In a dial gauge a fine hairspring must be fixed to the pinion's shaft, 200,000 times a year. The shaft is brass, 2.03 mm in diameter and 1.4 mm long, between the face of the gear teeth (3.28 mm across) and a 1.4 mm shoulder. The hairspring is bronze strip, 0.05 mm thick and 0.6 mm high. Its innermost half turn is formed to 2.8 mm inside diameter, and its mid-height lies 0.8 mm from the gear's face. The spring is to be joined to this part first, and both then go on the shaft together. The joint passes at most 0.05 N mm and must never slip, since slip would shift the spring's preload.

The spring needs a seat that grips it without heat, so I clamp its first half turn by peening. The part is a small headed ring in C260 brass, 1.4 mm long to fill the shaft, drilled and reamed through.

A 3.6 mm flange, 0.5 mm thick, goes against the gear and sets the spring's height. Below it is a 2.8 mm seat, 0.6 mm long like the strip. The last 0.3 mm is a rim that is peened out to 3.15 mm, and so laps the 0.05 mm strip.

The 2.0 mm bore is 0.03 mm smaller than the shaft. That is 1.5% of stretch, more than brass takes elastically, so the 0.4 mm wall yields a little as it goes on. Ductile C260 allows this. The spring pulls with only 0.05 / 1.4 = 0.04 N at the seat.

CAD program (FreeCAD, mm):

```python
"""Collet. Its rim is peened over the hairspring's first half turn.

z = 0 is the strip's mid-height; the flange meets the gear's face at z = 0.8.
"""

import FreeCAD as App
import Part
from FreeCAD import Vector

HAIR_W = 0.6
COLLET_BORE = 2
COLLET_SEAT = 2.8
COLLET_D = 3.6
COLLET_FLANGE = 0.5
PEEN_H = 0.3
PEEN_LAP = 0.35


bottom = -HAIR_W / 2 - PEEN_H
height = PEEN_H + HAIR_W + COLLET_FLANGE

peen = Part.makeCylinder((COLLET_SEAT + PEEN_LAP) / 2, PEEN_H, Vector(0, 0, bottom))
seat = Part.makeCylinder(COLLET_SEAT / 2, HAIR_W, Vector(0, 0, -HAIR_W / 2))
flange = Part.makeCylinder(COLLET_D / 2, COLLET_FLANGE, Vector(0, 0, HAIR_W / 2))
bore = Part.makeCylinder(COLLET_BORE / 2, height + 2, Vector(0, 0, bottom - 1))

collet = peen.multiFuse([seat, flange]).cut(bore).removeSplitter()

result = collet
Part.show(result)
```
